A vertical pull rod links the spring drive's rocker to a lever on the breaker's main shaft. Design the end piece that joins the rod to its pin; the same piece serves at top and bottom, so we need 800 a year.

The pins are 374 mm apart. Both are 16 mm nominal, ground to 15.92 and 15.95 mm. The upper one sits in a fork 30 mm wide inside, the lower one between plates 40 mm apart. Both levers swing 36° while the rod stays upright.

The rod has M16 ends that reach to 26 mm from each pin's axis. Its length is set at assembly, so leave it a few millimetres to go further in, and a flat end face for a lock nut.

At the lower end a latch stands 15.9 mm in front of the line between the pins. Stay within 15.5 mm of that line.

The pull is 770 N m / 57 mm = 13.5 kN, repeated 10,000 times.

Pin and thread lie at right angles in one small block, so I mill it from square C45 bar, ream the eye and tap the end. For 800 a year a forging die would not pay.

The block is 29 mm thick, which leaves 0.5 mm on each side in the 30 mm fork; the upper fork thus keeps the whole rod in line, though the lower gap is wider. It is 30 mm wide, 0.9 mm clear of the latch, with the end rounded about the 16 mm eye. Beside the eye 14 × 29 mm remain, and 13.5 kN puts 33 MPa on them.

The end face is 50 mm from the pin's axis. The rod then holds by 24 mm of thread, one and a half diameters. I tap 28 mm deep, so the rod can go in 4 mm further when the length is set. The drill's point still ends 4.8 mm short of the eye, and the pin's bearing surface stays whole.

The part in CadQuery (millimetres):

```python
"""Pull rod eye."""

import cadquery as cq

COARSE = {3: 0.5, 4: 0.7, 5: 0.8, 6: 1, 8: 1.25, 10: 1.5, 12: 1.75, 16: 2}
CORE = {3: 2.5, 4: 3.3, 5: 4.2, 6: 5, 8: 6.8, 10: 8.5, 12: 10.2, 16: 14}
FORK_GAP = 30
PULL_EYE_L = 50


def tap(d, depth):
    """Blind threads; the core hole goes on for two and a half pitches and ends in the drill's point."""
    r, end = CORE[d] / 2, depth + 2.5 * COARSE[d]
    return (
        cq.Workplane("XZ")
        .polyline([(0, 0), (d / 2, 0), (d / 2, depth), (r, depth), (r, end), (0, end + 0.6 * r)])
        .close()
        .revolve(360, (0, 0, 0), (0, 1, 0))
    )


part = (
    cq.Workplane("XY")
    .moveTo(0, -15)
    .lineTo(PULL_EYE_L, -15)
    .lineTo(PULL_EYE_L, 15)
    .lineTo(0, 15)
    .threePointArc((-15, 0), (0, -15))
    .close()
    .extrude((FORK_GAP - 1) / 2, both=True)
)
part = part.cut(cq.Workplane("XY").circle(16 / 2).extrude(FORK_GAP, both=True))
part = part.cut(tap(16, depth=28).rotate((0, 0, 0), (0, 1, 0), -90).translate((PULL_EYE_L, 0, 0)))

result = part
```
